- Function: hang a scope slide from the adapter plate on a robot's flange.
- Datum: the slide bed's back face and centre line; z counts from the adapter's underside.
- Adapter: tongue 46 mm wide, its end flat against the bed's back face. Three M5 screws pass it toward +z, 7 mm from the bed's back face, at y = -14, 0 and 14 mm, and reach 8 mm past its underside.
- Bed: 10 mm thick. M3 threads at (±12, 31), (±9, 39), (±9, 48) and (±12, 56) mm, as (y, z). M4 clearance holes at (±22, 29) and (±22, 55), with threads in a block behind.
- Load: 60 N along z, 159 mm from the M5 row, plus the slide's weight; about 13 N m in all.
- The slide must not shift when knocked.
- 30 needed each year.

The load tries to peel the slide off the adapter, and the joint is shallow. I mill the block from 6061-T6 in two set-ups, 14 mm thick and 70 mm long.

The top face takes the three M5 screws in threads 10 mm deep, on the middle of the thickness. Prying about the edge, 7 mm away, 13 N m pulls 13 / 0.007 = 1.9 kN, or 620 N a screw. That is well below an M5's preload, so the face stays closed.

Against a sideways knock the screws alone would give this joint only friction, and the tongue's end against the bed. So the slide could only turn about a corner of the tongue, which lies 9, 23 and 37 mm to the side of the three screws. At 6 kN a screw and a friction of 0.15, they hold 900 x (0.009 + 0.023 + 0.037) = 62 N m, so a hard knock of 62 / 0.159 = 390 N at the load's line would turn the slide. The adapter's 5.5 mm holes would then let it stray 0.25 / 37 x 159 = 1.1 mm there. So two 4 x 20 mm steel dowels stand in the row of the M5 screws, at y = -7 and 7 mm, pressed through the adapter and 8 mm into the block. They lie 16 and 30 mm to the side of that corner. Even without friction, the same 62 N m loads the farther one with only 62 / (0.030 + 0.016² / 0.030) = 1.6 kN, or 130 MPa in shear, and it holds.

Dowel holes made apart in the two pieces could keep the tongue's end off the bed. So adapter and block are screwed together with the tongue's end and the block's bed side on one flat, then drilled and reamed as one from the adapter's top. They are dowelled there, go to the bed together, and stay a pair. I ask the adapter's designer to leave its two 4 mm through holes to this step.

For its first 13 mm the block is 46 mm wide, like the adapter's tongue. Then it widens to 56 mm to take the outer M4 screws, with 4.5 mm radii in the corners.

Eight M3 screws hold the bed. Four M4 screws go on through it into the block behind, so the load doesn't hang on threads in a 10 mm plate alone. All heads are sunk: 4.5 mm deep for M4, and 6.5 mm for M3.

The part in CadQuery (millimetres):

```python
"""Mount block. The bed's back face is at x = 80, and the adapter's underside at z = 12."""

import cadquery as cq

PITCH = {2.5: 0.45, 3: 0.5, 4: 0.7, 5: 0.8, 6: 1.0, 8: 1.25, 10: 1.5, 12: 1.75}
TAP_DRILL = {2.5: 2.05, 3: 2.5, 4: 3.3, 5: 4.2, 6: 5.0, 8: 6.8, 10: 8.5, 12: 10.2}
CLEARANCE = {2.5: 2.9, 3: 3.4, 4: 4.5, 5: 5.5, 6: 6.6, 8: 9, 10: 11, 12: 13.5}
COUNTERBORE = {3: 6, 4: 8, 5: 9.5, 6: 11, 8: 15, 10: 18, 12: 20}


class ADAPTER:
    thick, tongue, screws = 12, 46, (-14, 0, 14)
    dowel, dowels = (4, 20), (-7, 7)  # diameter and length; y of each


class MOUNT:
    x, width, step, end = (66, 80), 56, 25, 82
    long_screws, screws = ((22, 41), (22, 67)), ((12, 43), (9, 51), (9, 60), (12, 68))  # y to each side, z


def both(y, z):
    return [(-y, z), (y, z)]


ADAPTER_SPOTS = [(sum(MOUNT.x) / 2, y) for y in ADAPTER.screws]
DOWEL_SPOTS = [(sum(MOUNT.x) / 2, y) for y in ADAPTER.dowels]
MOUNT_SPOTS, APRON_SPOTS = ([spot for pair in pairs for spot in both(*pair)] for pairs in (MOUNT.screws, MOUNT.long_screws))


def make_mount_block():
    depth = MOUNT.x[1] - MOUNT.x[0]
    back = cq.Workplane(cq.Plane(origin=(MOUNT.x[0], 0, 0), xDir=(0, -1, 0), normal=(-1, 0, 0)))
    underside = cq.Workplane("XY", origin=(0, 0, ADAPTER.thick))

    mount = (
        cq.Workplane("XY", origin=(MOUNT.x[0], 0, ADAPTER.thick))
        .box(depth, ADAPTER.tongue, MOUNT.step - ADAPTER.thick, centered=(False, True, False))
        .union(
            cq.Workplane("XY", origin=(MOUNT.x[0], 0, MOUNT.step))
            .box(depth, MOUNT.width, MOUNT.end - MOUNT.step, centered=(False, True, False))
        )
    )
    mount = (
        mount.edges("|X")
        .edges(
            cq.selectors.BoxSelector(
                (MOUNT.x[0], -MOUNT.width / 2 + 1, MOUNT.step - 1),
                (MOUNT.x[1], MOUNT.width / 2 - 1, MOUNT.step + 1),
            )
        )
        .fillet(4.5)
    )

    # Screw holes from the back
    mount = (
        mount.copyWorkplane(back)
        .pushPoints(APRON_SPOTS)
        .cboreHole(CLEARANCE[4], COUNTERBORE[4], 4.5)
        .copyWorkplane(back)
        .pushPoints(MOUNT_SPOTS)
        .cboreHole(CLEARANCE[3], COUNTERBORE[3], 6.5)
    )

    # Blind threads, drilled two pitches deeper
    mount = (
        mount.copyWorkplane(underside)
        .pushPoints(ADAPTER_SPOTS)
        .circle(TAP_DRILL[5] / 2)
        .cutBlind(10 + 2 * PITCH[5])
        .copyWorkplane(underside)
        .pushPoints(ADAPTER_SPOTS)
        .circle(5 / 2)
        .cutBlind(10)
    )

    d, length = ADAPTER.dowel
    return (
        mount.copyWorkplane(underside)
        .pushPoints(DOWEL_SPOTS)
        .circle(d / 2)
        .cutBlind(length + 1 - ADAPTER.thick)  # reamed together with the adapter
    )


result = make_mount_block()
```
